- Seals a motor's connector box to a flat machined deck against coolant and oil splash, hot and cold.
- Datum: the axis of the box's round connector. The box's foot is 49 mm wide and runs from 35 mm in front to 23.5 mm behind, with 3 mm corners.
- Walls are 3 mm thick. Four screw columns, joined to the walls, stand on a 31.75 mm square. They taper from 11.5 mm across under the lid to 9.9 mm at the foot.
- Round each screw a metal collar, 6.3 mm across, runs down into a counterbore in the deck, 6.5 mm across and 1.5 mm deep, with a mouth of 7.1 mm. The collars stand on the counterbores' floors and fix the gap between foot and deck at 1.5 mm.
- Inside, the deck carries a lead bush with a 31 mm flange on the axis, and an earth terminal, 8 mm across, 12 mm to one side and 26.5 mm in front. Neither may be covered.
- 4,000 a year.

With the gap fixed at 1.5 mm by metal, thickness alone sets the squeeze. A 2 mm sheet is pressed by 25%, and the screws can't crush it further. NBR suits coolant and oil.

The outline repeats the foot, 49 x 58.5 mm. The window leaves a strip 3.5 mm wide under the 3 mm walls. The collars let the gasket shift by 0.2 mm at most, which still leaves at least 2.8 mm of each wall covered. At each column the rubber widens to 11.5 mm, 0.8 mm beyond the edge of the column's foot. That keeps a band 2.4 mm wide between the collar's hole and the inside. Of this, 1.4 mm is pressed, from the counterbore's mouth to the edge of the column's foot, so a leak along the thread is stopped too.

Holes for the collars are 6.7 mm: 0.2 mm all round lets them pass without pinching rubber between metal faces. The window clears the bush's flange by about 1 mm and the earth terminal by 1 mm. A flat shape with no step needs only a steel-rule die, which is cheap at this volume.

The part in build123d (millimetres):

```python
"""Box gasket."""

import math
from build123d import *

GASKET = 2
COLLAR_GAP = 0.2
BOX_W = 49
BOX_FRONT = 35
BOX_BACK = 23.5
BOX_WALL = 3
BOX_CORNER = 3
BOX_COLUMN = 11.5
BOX_COLLAR = 6.3
POWER = dict(thread=34.9, flange=41.3, holes=31.75, body=31.5, cutout=32.5)  # MS3102A22-22P


def square_of(side):
    return [(sx * side / 2, sy * side / 2) for sx, sy in ((1, 1), (-1, 1), (-1, -1), (1, -1))]


def sharp_corners(sketch):
    """The vertices at which an outline has a kink."""
    ends = [(edge @ t, edge % t) for edge in sketch.edges() for t in (0, 1)]
    ways = lambda vertex: [way for at, way in ends if (at - Vector(vertex)).length < 1e-4]
    return [vertex for vertex in sketch.vertices() if ways(vertex)[0].cross(ways(vertex)[1]).length > 0.01]


def box_base(inset=0.0):
    with BuildSketch() as base, Locations((0, (BOX_BACK - BOX_FRONT) / 2)):
        RectangleRounded(BOX_W - 2 * inset, BOX_FRONT + BOX_BACK - 2 * inset, max(BOX_CORNER - inset / 2, 1))
    return base.sketch


def box_columns():
    """The columns' plan: the front pair runs out into the side walls, the rear pair into the corners."""
    run = BOX_COLUMN
    with BuildSketch() as plan:
        for x, y in square_of(POWER["holes"]):
            with Locations((x + math.copysign(run / 2, x), y + (run / 2 if y > 0 else 0))):
                if y > 0:
                    RectangleRounded(BOX_COLUMN + run, BOX_COLUMN + run, BOX_COLUMN / 2)
                else:
                    SlotCenterToCenter(run, BOX_COLUMN)
    return plan.sketch


with BuildPart() as gasket:
    with BuildSketch(mode=Mode.PRIVATE) as window:
        add(box_base(BOX_WALL + 0.5))
        add(box_columns(), mode=Mode.SUBTRACT)
        fillet(sharp_corners(window), 1)
    with BuildSketch():
        add(box_base())
        add(window.sketch, mode=Mode.SUBTRACT)
        with Locations(square_of(POWER["holes"])):
            Circle(BOX_COLLAR / 2 + COLLAR_GAP, mode=Mode.SUBTRACT)
    extrude(amount=GASKET)

result = gasket.part
```
